- A gas spring pushes two links of a robot arm apart; each of its ends swings on one of these pins, which stands out from the link on one side only.
- Datum: the flat face of the link's boss, Ø100, in ductile iron. A hole up to 33 mm deep is possible behind it.
- Bearing: 45 × 85 × 28, with its middle 47 mm out. It comes on together with the spring, so it has to slide on by hand and must then be held.
- The spring's eye begins 20 mm out, with a hole of Ø65 toward the link. A cap closes the eye 72 mm out.
- Load: 72 kN across the pin, always from the spring, while the eye swings back and forth all day.
- Needed: 600 a year.

The pin is a short cantilever under a heavy load that never leaves it, so the root decides. It is turned from 42CrMo4, and its seats are ground.

A Ø50 shank, 32 mm long and 0.06 oversize, is pressed into the link. If it carried everything alone, 72 kN × 47 mm would give 275 MPa. So a Ø96 flange, 16 mm thick, sits on the boss with eight sunk M8 screws and takes part of the moment. It leaves 4 mm to the eye.

Beyond the flange a Ø53 collar runs to the bearing: 72 kN × 31 mm gives 153 MPa at its foot, where an R4 fillet eases the corner. The other shoulders have R1.

The bearing seat is 0.04 under 45, so the bearing slides on. The collar's shoulder sets its place, and a groove behind it takes a circlip.

The part in CadQuery (millimetres):

```python
"""Balancer pin."""

import cadquery as cq

LEAD = 0.6  # lead-in chamfer of seats and shaft ends
SLIP = 0.04  # what a pilot or a running shaft is under its hole
CLEAR = {8: 9}

# balancer pins
PIN_D = 45
SHANK_D = 50
SHANK = 32
TIGHT = 0.06
FLANGE_D = 96
FLANGE = 16
COLLAR_D = 53
FILLET = 1
ROOT = 4
FACE = -218

# DIN 471
CLIP_GROOVE = 42.5
CLIP_THICK = 1.75

BALANCER_Y = -265
EYE_BEARING = (45, 85, 28)
CAP_SEAT = EYE_BEARING[2] / 2
PIN_BEARING = FACE - BALANCER_Y - CAP_SEAT  # from the boss to the bearing
SHANK_R = (SHANK_D + TIGHT) / 2
FLANGE_R = FLANGE_D / 2
COLLAR_R = COLLAR_D / 2
SEAT_R = (PIN_D - SLIP) / 2
CLIP_Z = PIN_BEARING + EYE_BEARING[2]
END = CLIP_Z + 6

result = (
    cq.Workplane("XZ")
    .moveTo(0, -SHANK)
    # shank
    .lineTo(SHANK_R - 1, -SHANK)
    .lineTo(SHANK_R, -SHANK + 1)
    .lineTo(SHANK_R, -FILLET)
    .tangentArcPoint((SHANK_R + FILLET, 0), relative=False)
    # flange
    .lineTo(FLANGE_R - LEAD, 0)
    .lineTo(FLANGE_R, LEAD)
    .lineTo(FLANGE_R, FLANGE - LEAD)
    .lineTo(FLANGE_R - LEAD, FLANGE)
    .lineTo(COLLAR_R + ROOT, FLANGE)
    .tangentArcPoint((COLLAR_R, FLANGE + ROOT), relative=False)
    # collar
    .lineTo(COLLAR_R, PIN_BEARING - LEAD)
    .lineTo(COLLAR_R - LEAD, PIN_BEARING)
    .lineTo(SEAT_R + FILLET, PIN_BEARING)
    .tangentArcPoint((SEAT_R, PIN_BEARING + FILLET), relative=False)
    # bearing seat and the groove of its circlip
    .lineTo(SEAT_R, CLIP_Z)
    .lineTo(CLIP_GROOVE / 2, CLIP_Z)
    .lineTo(CLIP_GROOVE / 2, CLIP_Z + CLIP_THICK + 0.1)
    .lineTo(SEAT_R, CLIP_Z + CLIP_THICK + 0.1)
    .lineTo(SEAT_R, END - 1)
    .lineTo(SEAT_R - 1, END)
    .lineTo(0, END)
    .close()
    .revolve(360, (0, 0, 0), (0, 1, 0))
    # screw holes in the flange
    .copyWorkplane(cq.Workplane("XY", origin=(0, 0, FLANGE)))
    .polarArray(76 / 2, 22.5, 360, 8)
    .cboreHole(CLEAR[8], 14, 9)
)
```
